We need the hub and rim of a robot vacuum's drive wheel. It is pressed on a steel axle with a knurled seat 4.6 mm across and 7.5 mm long, which ends inboard in a shoulder. Taking that shoulder as zero and outward as positive, a soft tyre is moulded on at 55 mm diameter from −1.5 to 14.5 mm, a fixed bearing ends at −1.5 mm, and a cover stands at 15.5 mm. The wheel passes on 0.4 N m when the robot is stuck, and 150 N if a child steps on the lid. Hair and damp dust reach it. We use 300,000 a year.

The tyre sets the material: soft TPE grades bond to ABS in the mould, so the wheel is moulded first and laid into the tyre's tool.

Its shape is a cup that opens toward the robot. A 2 mm web closes the outer side against hair, and the rim is 1.7 mm thick. Six 1.1 mm ribs tie rim to hub, so 150 N on one spot of the tyre doesn't bend the rim alone.

The hub reaches inward from the web to the axle's shoulder and is 8.6 mm across there, which leaves 2 mm round the bore. The bore is 0.06 mm under the seat. At 0.4 N m the seat must hold 0.4 / 0.0023 = 174 N round its skin, so the knurl matters more than the press. All deep features face inward, and two plain mould halves part at the rim's inner edge.

The model, in CadQuery:

```python
"""Wheel. It turns about z, which points outward; the axle's shoulder, zero in the brief, lies at z = 19.5."""

import math
import cadquery as cq

DRAFT = 0.6
TAPER = math.tan(math.radians(DRAFT))
TYRE_W = 16
RIM_D = 55
TYRE_AT = 18
AXLE_SEAT = 4.6

AXLE_END = 27
WHEEL_SHOULDER = TYRE_AT + 1.5

r, outer = RIM_D / 2, TYRE_AT + TYRE_W

# Rim and web
wheel = (
    cq.Workplane("XZ")
    .polyline([
        (0, outer - 0.6), (r - 3, outer - 0.6), (r - 2, outer), (r - 0.16, outer),
        (r, TYRE_AT), (r - 1.7, TYRE_AT), (r - 1.9, outer - 2.6), (0, outer - 2.6),
    ])
    .close()
    .revolve(360, (0, 0), (0, 1))
)

# Drafted hub, 8.6 across at the shoulder
hub_root = outer - 2
hub = (
    cq.Workplane("XZ")
    .polyline([
        (0, hub_root), (8.6 / 2 + (hub_root - WHEEL_SHOULDER) * TAPER, hub_root),
        (8.6 / 2, WHEEL_SHOULDER), (0, WHEEL_SHOULDER),
    ])
    .close()
    .revolve(360, (0, 0), (0, 1))
)
wheel = wheel.union(hub)

# Drafted ribs: three bars across the wheel make six spokes
rib_end = TYRE_AT + 4
rib_root = 0.55 + (hub_root - rib_end) * TAPER
rib = (
    cq.Workplane("YZ")
    .polyline([(-0.55, rib_end), (0.55, rib_end), (rib_root, hub_root), (-rib_root, hub_root)])
    .close()
    .extrude(r - 1, both=True)
)
for k in range(3):
    wheel = wheel.union(rib.rotate((0, 0, 0), (0, 0, 1), 60 * k))

# Axle seat with a lead-in, and the drafted pocket beyond it
seat_r = (AXLE_SEAT - 0.06) / 2
seat_end = AXLE_END + 0.3
pocket_end = outer - 2.5
pocket_taper = math.tan(math.radians(2))
bore = (
    cq.Workplane("XZ")
    .polyline([
        (0, WHEEL_SHOULDER), (seat_r + 0.12, WHEEL_SHOULDER), (seat_r, WHEEL_SHOULDER + 0.12),
        (seat_r, seat_end), (3.8 / 2 - (seat_end - AXLE_END) * pocket_taper, seat_end),
        (3.8 / 2 - (pocket_end - AXLE_END) * pocket_taper, pocket_end), (0, pocket_end),
    ])
    .close()
    .revolve(360, (0, 0), (0, 1))
)

result = wheel.cut(bore)
```
